Background: staff drop sausages through a roof hatch, and two wheels on one axle pass them singly to a pan below. The hopper brings them to the wheels. One is built a year.

X is right of the axle, Z above it, Y rearward from the case front.
- Sausages: 20 to 28 mm across, up to 110 mm long, lying along Y.
- Hatch: X 82 to 150, Y 26 to 143. Roof underside at Z 55.8.
- Wheels: 64 mm across, between Y 47 and 120. They drop sausages downward.
- Axle: 6 mm. Its front end runs in a bronze bush, 10 mm outside with a 14 mm flange, which the hopper carries. The rear end goes on to a servo.
- Front frame tube: up to Y 21.2, above Z 35.8.
- Support: three 10 mm spacers for M4 screws, ending at Y 147, at (X, Z) −38, 24; −38, −10; 0, 29.
- Greasy; washed in place.

Gravity does the feeding, so the hopper is a sloping trough: two walls and a floor from one 3 mm sheet with two bends. The floor falls at 19° and reaches under the whole hatch. At 25° its upper end would touch the roof.

Between the walls there are 119 mm, so a 110 mm sausage rolls with 9 mm to spare. The walls don't keep it straight: corner to corner it measures at most 113.5 mm, so it can turn right round between them and jam at the axle. Staff must lay it in along Y; only the two wheels, which stop it on both sides of its middle, can straighten one that arrives slightly askew. The floor stops 34 mm up the slope from the axle, beyond the wheels' 32 mm radius, and below them the trough is open for the drop. Around the wheels the walls' upper edges are cut level, to follow the roof and not the slope.

The front wall has a reamed 9.97 mm hole into which the bush is pressed. The rear wall has an 8 mm hole that only clears the axle. Three pressed-in M4 nuts in the rear wall take screws from behind, so no nut has to be held among the food.

5052 bends well, and a PTFE coat keeps fat from holding the sausages back.

The model, in CadQuery:

```python
"""Sausage hopper. The sausages roll down its floor to the star wheels. x runs up the slope from the wheels' axle."""

import math
import cadquery as cq

PLATE = 3  # station plates and brackets
BEND = 4  # inside radius
TUBE = 20
CLINCH_HOLE = 5.4
DEPTH = 450
MID_RAIL_Y = 215
STATION_Y = MID_RAIL_Y - TUBE / 2 - PLATE
WHEEL_X = 530
WHEEL_Z = 378
WHEEL_D = 64
HOPPER_SLOPE, HOPPER_T, HOPPER_FRONT, HOPPER_GAP, HOPPER_DROP = 19, 3, 22, 55, 15
HOPPER_BACK = STATION_Y - HOPPER_GAP
HOPPER_SCREWS = [(492, 402), (492, 368), (WHEEL_X, 407)]

top, left, right, lip, low = 415 - WHEEL_Z, -92, 156, WHEEL_D / 2 + 2, -HOPPER_DROP
slope = math.radians(HOPPER_SLOPE)
sin, cos, tan = math.sin(slope), math.cos(slope), math.tan(slope)
level = [(x, top / cos - x * tan) for x in (75, -55)]  # the walls' upper edge is level
clinched = [  # pressed-in M4 nuts
    ((x - WHEEL_X) * cos + (z - WHEEL_Z) * sin, (z - WHEEL_Z) * cos - (x - WHEEL_X) * sin)
    for x, z in HOPPER_SCREWS
]

length, width, height = right - left, HOPPER_BACK - HOPPER_FRONT, 70 - low
inside = (
    cq.Workplane("XY", origin=(left, HOPPER_FRONT + HOPPER_T, low + HOPPER_T))
    .box(length, width - 2 * HOPPER_T, height, centered=False)
    .edges("|X and <Z")
    .fillet(BEND)
)
side = (
    cq.Workplane("XZ")
    .polyline([(left, low), (right, low), (right, -2), *level, (left + 12, level[1][1]), (left, 20)])
    .close()
    .extrude(-DEPTH)
)
# open under the wheels
opening = cq.Workplane("XY", origin=(left, 0, low)).box(lip - left, DEPTH, BEND + HOPPER_T, centered=False)

front = cq.Workplane("XZ", origin=(0, HOPPER_FRONT, 0))
back = cq.Workplane("XZ", origin=(0, HOPPER_BACK, 0))

hopper = (
    cq.Workplane("XY", origin=(left, HOPPER_FRONT, low))
    .box(length, width, height, centered=False)
    .edges("|X and <Z")
    .fillet(BEND + HOPPER_T)
    .cut(inside)
    .intersect(side)
    .cut(opening)
    .cut(front.circle(9.97 / 2).extrude(-HOPPER_T))  # the bush is pressed in
    .cut(back.circle(8 / 2).extrude(HOPPER_T))
    .cut(back.pushPoints(clinched).circle(CLINCH_HOLE / 2).extrude(HOPPER_T))
)

result = hopper
```
